Each tooth of a motor's stator has a cap at both ends that keeps the winding off the steel. One part must serve both ends. Heights run from the core's end face, radii from the motor's axis, with the tooth along +X.
- Tooth 4 wide; core bore radius 18; slot floor near radius 25; hole 1.3 across at radius 26.3
- Slot films, 0.25 thick, stand 0.6 out of the core
- 48 turns of 0.55 wire, end turns about 3.4 high
- At the rear, two 0.8 x 5 pins at radius 25.9, 5° either side, tops at 6.9; wire is wrapped round them, 0.55 high, under a circuit board whose underside lies at 5.2
- Housing bore radius 27.5; teeth at 30° pitch
- 200 V, 95 °C, soldering on the pins
- 1.2 million a year

Glass-filled PBT of grade V0 insulates, stands the heat of the winding and moulds in thin walls, and 1.2 million a year calls for injection moulding. The mould opens along the motor's axis and parts under the cheeks, so it needs no slide.

A pad 1.2 mm thick covers the tooth's end, with its long edges rounded to 0.4 mm for the wire. Two cheeks keep the turns from sliding off: the inner one is 1 mm thick and 8 mm wide, the outer one 10 mm wide. Both start 0.7 mm above the core, so they reach over the films with 0.1 mm to spare.

The outer cheek rises to 4.5 mm and has two holes, 2.6 mm deep, for the pins. A pip between them stands 0.7 mm higher and carries the board, which leaves room for the wrapped wire beneath it. A 1.2 mm peg, 2 mm long, locates the cap in the tooth.

The model, in FreeCAD:

```python
"""End insulator."""

import FreeCAD as App
import Part
from FreeCAD import Vector
from math import asin, cos, degrees, radians, sin, sqrt, tan

CAST_DRAFT = 1.5
ROOT_R = 0.5
GLUE_PLAY = 0.06
TEETH = 12
TOOTH_W = 4
SLOT_FLOOR = 25
HALF_PITCH = 180 / TEETH
PEG_R = 26.3
PEG_D = 1.2
PEG_L = 2
LINER_T, LINER_PAST, LINER_PLAY = 0.25, 0.6, 0.1
INSULATOR_D, INSULATOR_W, INSULATOR_H, INSULATOR_DRAFT = 54.6, 10, 4.5, 0.5
PAD_T, PAD_EDGE_R, CHEEK_X, CHEEK_T, CHEEK_W = 1.2, 0.4, 18.7, 1, 8
CHEEK_Z = LINER_PAST + LINER_PLAY  # both cheeks reach over the liners' ends
PIP_D, PIP_H = 1.6, 0.7
PIN_R = 25.9
PIN_ANGLE = 5
PIN_D = 0.8
PIN_DEPTH = 2.6
EDGE = 0.3


def polar(radius, angle):
    return radius * cos(radians(angle)), radius * sin(radians(angle))


PINS = [polar(PIN_R, 2 * HALF_PITCH * k + side * PIN_ANGLE) for k in range(TEETH) for side in (-1, 1)]


def make_arc(x, y, z, radius, start, end):
    points = []
    for angle in (start, (start + end) / 2, end):
        dx, dy = polar(radius, angle)
        points.append(Vector(x + dx, y + dy, z))
    return Part.Arc(*points)


def make_cheek(arcs):
    """A drafted cheek; its outline is the arcs (x, y, radius, start, end), counterclockwise, joined by straight lines."""
    height = INSULATOR_H - CHEEK_Z
    sections = []
    for z, inset in ((CHEEK_Z, 0), (INSULATOR_H, height * tan(radians(INSULATOR_DRAFT)))):
        curves = [make_arc(x, y, z, radius - inset, start, end) for x, y, radius, start, end in arcs]
        edges = []
        for curve, following in zip(curves, curves[1:] + curves[:1]):
            edges.append(curve.toShape())
            if curve.EndPoint.distanceToPoint(following.StartPoint) > 1e-6:
                edges.append(Part.makeLine(curve.EndPoint, following.StartPoint))
        sections.append(Part.Wire(edges))
    return Part.makeLoft(sections, True, True)


def make_end_insulator():
    """The cap of the tooth on +X: a rounded pad for the wire, between two cheeks; the outer one carries the pins and the board."""
    inner, outer = CHEEK_X - CHEEK_T / 2, INSULATOR_D / 2
    pad = Part.makeBox(outer - inner - 2 * EDGE, TOOTH_W, PAD_T, Vector(inner + EDGE, -TOOTH_W / 2, 0))
    pad_edges = [
        e for e in pad.Edges
        if abs(e.CenterOfMass.z - PAD_T) < 1e-4 and abs(abs(e.CenterOfMass.y) - TOOTH_W / 2) < 1e-4
    ]
    pad = pad.makeFillet(PAD_EDGE_R, pad_edges)

    # centres of the outer cheek's rounded corners
    corner_y = INSULATOR_W / 2 - ROOT_R
    root_x = SLOT_FLOOR - LINER_T + ROOT_R
    rim_x = sqrt((outer - ROOT_R) ** 2 - corner_y ** 2)
    rim_angle = degrees(asin(corner_y / (outer - ROOT_R)))
    outer_cheek = make_cheek([
        (rim_x, -corner_y, ROOT_R, -90, -rim_angle),
        (0, 0, outer, -rim_angle, rim_angle),
        (rim_x, corner_y, ROOT_R, rim_angle, 90),
        (root_x, corner_y, ROOT_R, 90, 180),
        (root_x, -corner_y, ROOT_R, 180, 270),
    ])
    end_y = (CHEEK_W - CHEEK_T) / 2
    inner_cheek = make_cheek([
        (CHEEK_X, end_y, CHEEK_T / 2, 0, 180),
        (CHEEK_X, -end_y, CHEEK_T / 2, 180, 360),
    ])

    pip = Part.makeCylinder(PIP_D / 2, PIP_H, Vector(PIN_R, 0, INSULATOR_H))
    peg = Part.makeCone(
        PEG_D / 2, PEG_D / 2 - PEG_L * tan(radians(CAST_DRAFT)), PEG_L, Vector(PEG_R, 0, 0), Vector(0, 0, -1)
    )
    insulator = pad.multiFuse([outer_cheek, inner_cheek, pip, peg]).removeSplitter()
    for x, y in PINS[:2]:
        hole = Part.makeCylinder((PIN_D + GLUE_PLAY) / 2, PIN_DEPTH, Vector(x, y, INSULATOR_H - PIN_DEPTH))
        insulator = insulator.cut(hole)
    return insulator


result = make_end_insulator()
Part.show(result)
```
